Two of these folding blades make an 880 mm propeller that turns clockwise seen from above and lifts a crop-spraying drone. Each swings on an upright post 33 mm from the shaft, in two bronze bushes 14 mm outside, 7 mm long, with 20 mm flanges 1 mm thick, one from each face. Between the hub's base and the bridge over the post there are 18 mm, which also hold a 1 mm washer. A block on the hub, 24 mm along the line of the posts and 30 mm across it, is centred on the shaft; the blade must fold 100 degrees either way before it touches. A pair lifts 85 N at 2,550 rpm in the hover and 215 N at 4,000 rpm for seconds. Blades meet grit, sun and pesticide and get broken, so 720 a year are needed, all alike in weight.

Seven hundred twisted blades a year, all of one weight, justify a mould. Glass-filled nylon is stiff, tough and cheap to replace.

The blade reaches 407 mm from its pivot. The chord is widest, 70 mm, at 118 mm out and narrows to 16 mm at the tip, while the pitch falls from 18 to 7 degrees as the air speed rises. The section is thickest at three tenths of the chord, and its trailing edge keeps 0.9 mm so that it fills.

At about 114 g, centred some 180 mm from the shaft, it pulls 0.114 x 0.18 x 419² = 3.6 kN at 4,000 rpm. The eye is therefore 38 mm wide. Two flanges and the washer leave 15 mm for its thickness. A solid root would sink, so it is cored from both faces, leaving a ring round the bushes, a rim and ribs: about 300 mm2, or 12 MPa on average. I estimate 41 MPa at the worst spot, to be proved at twice the load. The bore is moulded at 13.5 mm and reamed for the bushes.

The model, in CadQuery:

```python
"""Clockwise blade. The origin is on the axis of its post, 33 mm from the shaft, at the middle of the eye's thickness; x runs out along the blade and z up."""

from math import cos, radians, sin, sqrt, tan
import cadquery as cq

SIDES = (1, -1)
ROOT_R, ROOT_T, ROOT_NECK, ROOT_TAPER = 19, 15, 40, 3  # a blade pulls 3.6 kN at 4,000 rpm: an estimated 41 MPa in its eye, to be proved at twice the load
ROOT_RING, ROOT_RIB, ROOT_WEB, ROOT_RIBS_Y = 12, 4.5, 3.5, (-5, 5)  # a ring round the bushes, and a rim and ribs that run out into the blade
BUSH_D = 14
ROOT_BORE, BLADE_GATE = BUSH_D - 0.03, (4, 3)  # cored, then reamed
DRAFT = 1
BLADE = ((32, 16, 32, 0, 5.8, 0), (52, 19, 44, 8, 6.2, 0.6), (80, 22, 58, 18, 6.2, 2), (118, 26, 70, 18, 6.1, 3), (180, 24, 65, 14, 5.4, 2.8),
         (260, 19, 53, 11, 4.3, 2.2), (335, 13, 40, 9, 3.1, 1.5), (385, 7, 29, 7, 2.2, 1), (407, -1, 16, 7, 1.5, 0.4))
AEROFOIL = ((0.025, 0.44), (0.1, 0.78), (0.3, 1), (0.5, 0.88), (0.75, 0.53), (1, 0))
BLADE_LAND = 0.9


def blade_point(row, along, up):
    """A point of a blade section: along from the leading edge as a share of the chord, up from the chord line."""
    x, lead, chord, pitch, _, _ = row
    y, a = lead - along * chord, radians(pitch)
    return cq.Vector(x, y * cos(a), y * sin(a) + up / cos(a))


def blade_section(row):
    """Round-nosed and thickest at three tenths of the chord, which keeps its stiffness and mass near the lift."""
    thick, camber = row[4:]
    upper, lower = [[blade_point(row, along, 4 * camber * along * (1 - along) + s * (share * (thick - along * BLADE_LAND) + along * BLADE_LAND) / 2) for along, share in AEROFOIL] for s in SIDES]
    steps = [sqrt(along) for along, _ in AEROFOIL]
    skin = cq.Edge.makeSpline([*upper[::-1], blade_point(row, 0, 0), *lower], parameters=[*[1 - step for step in steps[::-1]], 1, *[1 + step for step in steps]])
    return cq.Wire.assembleEdges([skin, cq.Edge.makeLine(lower[-1], upper[-1])])


def root_outline(radius, end):
    """A round eye whose flanks run in a taper to a square end."""
    a = radians(ROOT_TAPER)
    x, y = radius * sin(a), radius * cos(a)
    neck = y - (end - x) * tan(a)
    return (
        cq.Sketch()
        .arc((x, y), (-radius, 0), (x, -y))
        .segment((end, -neck))
        .segment((end, neck))
        .close()
        .assemble()
    )


# the neck thins to the blade
thinning = (
    cq.Workplane("XZ")
    .polyline([(ROOT_RING, ROOT_T / 2), (2 * ROOT_NECK - ROOT_RING, ROOT_RIB - ROOT_T / 2), (2 * ROOT_NECK - ROOT_RING, ROOT_T)])
    .close()
    .extrude(ROOT_R, both=True)
)
root = (
    cq.Workplane("XY")
    .placeSketch(root_outline(ROOT_R, ROOT_NECK).vertices(">X").fillet(4).reset())
    .extrude(ROOT_T / 2, taper=DRAFT)
    .cut(thinning)
    .mirror("XY", union=True)
)
blade = root.union(cq.Workplane(obj=cq.Solid.makeLoft([blade_section(row) for row in BLADE])))

# the root is cored from both faces
spread = ROOT_T * tan(radians(DRAFT))
pocket_r, pocket_end = ROOT_R - ROOT_RIB, ROOT_NECK - ROOT_RIB - 1
floor = cq.Workplane("XY", origin=(0, 0, ROOT_WEB / 2))
ring = floor.circle(ROOT_RING).extrude(ROOT_T, taper=DRAFT)
pockets = (
    cq.Workplane("XY", origin=(0, 0, ROOT_WEB / 2))
    .placeSketch(
        root_outline(pocket_r, pocket_end),
        root_outline(pocket_r + spread, pocket_end + spread).moved(cq.Location(cq.Vector(0, 0, ROOT_T))),
    )
    .loft(ruled=True)
    .cut(ring)
)
for y in ROOT_RIBS_Y:
    rib = cq.Workplane("XY", origin=(0, y, ROOT_WEB / 2)).rect(2 * ROOT_NECK, ROOT_WEB).extrude(ROOT_T, taper=DRAFT)
    pockets = pockets.cut(rib)
blade = blade.cut(pockets).cut(pockets.mirror("XY"))

# a pad for the gate
blade = blade.union(cq.Workplane("XY").box(1.8, *BLADE_GATE).translate((0.6 - ROOT_R, 0, 0)))
blade = blade.cut(cq.Workplane("XY").cylinder(2 * ROOT_T, ROOT_BORE / 2))

result = blade.mirror("XZ")
```
